Two M3 button-head screws, 12 mm apart, hold a carbon propeller down on its motor. Their 5.7 mm heads would dig into the laminate, so something has to spread their force over the hub, which is 21 mm across. A 3.95 mm shaft end stands 2 mm proud of the hub's top face at its centre and should not stick out above the finished joint.

The propeller pulls up with 24 N and takes 0.5 N m at 5,100 rpm, so the part must run true and stay in balance. It lives outdoors in dry weather. The yearly need is 60.

It is a round washer with three holes, turned from 6061, drilled in a jig and anodised. Turning keeps the rim true to the bore, which matters at 5,100 rpm.

The diameter is 20 mm, just inside the hub. The screw heads reach 6 + 2.85 = 8.85 mm from the axis, so they lie wholly on the flat inside the 0.5 mm chamfer. At 2 mm thick the cap ends level with the shaft. Its 4.1 mm bore centres it there with little play, while the two 3.2 mm screw holes leave room for the threads' position.

The screws' clamping carries the torque by friction. If it slipped, each screw would take 0.5 / 0.012 = 42 N sideways, which is little for M3.

CAD program (CadQuery, mm):

```python
"""Propeller cap."""

import cadquery as cq

M3_CLOSE = 3.2
PROP_SCREWS = 12
PROP_CAP_D, PROP_CAP_T, PROP_CAP_BORE, PROP_CAP_CHAMFER = 20, 2, 4.1, 0.5

result = (
    cq.Workplane("XY")
    .circle(PROP_CAP_D / 2)
    .extrude(PROP_CAP_T)
    .faces(">Z")
    .edges()
    .chamfer(PROP_CAP_CHAMFER)
    .faces(">Z")
    .workplane(origin=(0, 0, PROP_CAP_T))
    .hole(PROP_CAP_BORE)
    .faces(">Z")
    .workplane(origin=(0, 0, PROP_CAP_T))
    .pushPoints([(-PROP_SCREWS / 2, 0), (PROP_SCREWS / 2, 0)])
    .hole(M3_CLOSE)
)
```
